People walk beside this forklift and must not reach into its mast, yet an operator has to see the forks through it. The guard covers the mast's back. It fastens to twelve M5 threads in one plane, 106 and 318 mm to each side of the centreline, at heights of 860, 1,175 and 1,490 mm; a flat steel bar backs each row. The nearest moving hose passes 18 mm behind the plane. Bodywork ends at 835 mm below, and a cabinet begins at 1,554 above. A hand may push with 150 N midway between two rows. It works at 5 to 40 °C, and 300 are needed a year.

A mesh would keep hands out but spoil the view, and glass would break when knocked, so I choose clear polycarbonate.

Thickness follows from the push. Between two rows the pane spans 315 mm. If a strip as wide as the span carries 150 N, a 5 mm sheet bends about 13 mm, even when taken as hinged at the bars. The hose is 18 mm away. A 4 mm sheet would bend about twice as far and touch it.

The pane is 656 x 710 mm and reaches from 840 to 1,550 mm, which leaves 5 mm to the bodywork and 4 to the cabinet. Its corners are rounded to 10 mm. The upper gap has to keep fingers out. A top edge 5 mm lower would leave a slot of 9 mm, for which ISO 13857 asks for 80 mm to moving parts, and the hose passes 23 mm behind the pane's outer face. A slot of 4 mm is safe at this distance.

The twelve holes are 7 mm for M5 screws. Over 20 K the outer holes move about 0.35 mm each against the steel, so 1 mm of room all round keeps the sheet from being strained. Outline and holes are routed in one set-up, with the protective film still on.

The part in CadQuery (millimetres):

```python
"""Mast guard, drawn in its place on the truck: Y from the centreline, Z up from the floor. The plane of the threads lies at x = 288, and the mast on its -X side."""

import cadquery as cq

STEADY_Z = (860, 1175, 1490)
GUARD_X = 288
GUARD_HALF, GUARD_Z, GUARD_T, GUARD_R, GUARD_HOLE, GUARD_SCREW_Y = 328, (840, 1550), 5, 10, 7, 318  # the top edge ends 4 below the cabinet, to keep fingers out
GUARD_SCREWS_Y = [k * GUARD_SCREW_Y / 3 for k in (-3, -1, 1, 3)]
GUARD_SCREWS = [(y, z) for z in STEADY_Z for y in GUARD_SCREWS_Y]


guard = (
    cq.Workplane("YZ", origin=(GUARD_X, 0, 0))
    .center(0, sum(GUARD_Z) / 2)
    .rect(2 * GUARD_HALF, GUARD_Z[1] - GUARD_Z[0])
    .extrude(GUARD_T)
    .edges("|X")
    .fillet(GUARD_R)
)
guard = guard.cut(
    cq.Workplane("YZ", origin=(GUARD_X, 0, 0))
    .pushPoints(GUARD_SCREWS)
    .circle(GUARD_HOLE / 2)
    .extrude(GUARD_T)
)

result = guard
```
